Five driven shafts in a wire saw run in long bearing housings. This part closes the rear end of each housing, to keep grease in and dirt out.

- Datum: the housing's flat rear face, 127 mm across, with a 95 mm bore and three M6 threads, 11 mm deep, evenly spaced on 110 mm.
- A 35 mm shaft end comes out through the middle at up to 2,750 rpm and must not be touched.
- Inside, the shaft steps up to 57 mm just 1 mm short of the datum.
- The shaft's key stands 3 mm proud, and is fitted after this part.
- Outside, an 81 mm coupling begins 20 mm from the datum.
- The closed housing is later pushed, rear end first, through a 130 mm bore.
- The rear bearings float, so nothing may press on them. The part carries no load.
- 150 a year.

Nothing pushes on this part; it only has to close a bore round a turning shaft. So it is a flat disc of C45 steel, turned from bar, drilled and blackened.

The hole is 36 mm. That leaves 0.5 mm all round the shaft, and over the disc's 8 mm thickness so narrow a gap holds the grease back without a lip that rubs.

There is no spigot to centre it. The three screw holes are 6.6 mm, so the disc can shift by 0.3 mm on its M6 screws, which is less than the gap. The inner face stays flat because the shaft's step turns 1 mm away from it.

The outside is 126 mm, which passes the 130 mm bore with 2 mm to spare all round, and the leading edge has a 1 mm chamfer. Cap screw heads end 14 mm from the datum, 6 mm short of the coupling.

The part in FreeCAD (millimetres):

```python
"""Spindle cover."""

import math

import FreeCAD as App
import Part
from FreeCAD import Vector

GLAND_D = 126
GLAND_PCD = 110
SHAFT_END_D = 35
COVER_T = 8
CLEAR = {3: 3.4, 4: 4.5, 5: 5.5, 6: 6.6, 8: 9, 10: 11, 12: 13.5, 16: 17.5}


def polar(r, angle):
    return r * math.cos(math.radians(angle)), r * math.sin(math.radians(angle))


def circle_of(pcd, count, start=0):
    return [polar(pcd / 2, start + 360 * k / count) for k in range(count)]


def holes(shape, points, d, z0, z1):
    return shape.cut([Part.makeCylinder(d / 2, z1 - z0, Vector(u, v, z0)) for u, v in points])


COVER_SCREWS = circle_of(GLAND_PCD, 3)

cover = Part.makeCylinder(GLAND_D / 2, COVER_T)
top_rim = [e for e in cover.Edges if abs(e.CenterOfMass.z - COVER_T) < 0.01]
cover = cover.makeChamfer(1, top_rim)
cover = holes(cover, [(0, 0)], SHAFT_END_D + 1, 0, COVER_T)
cover = holes(cover, COVER_SCREWS, CLEAR[6], 0, COVER_T)

result = cover
Part.show(result)
```
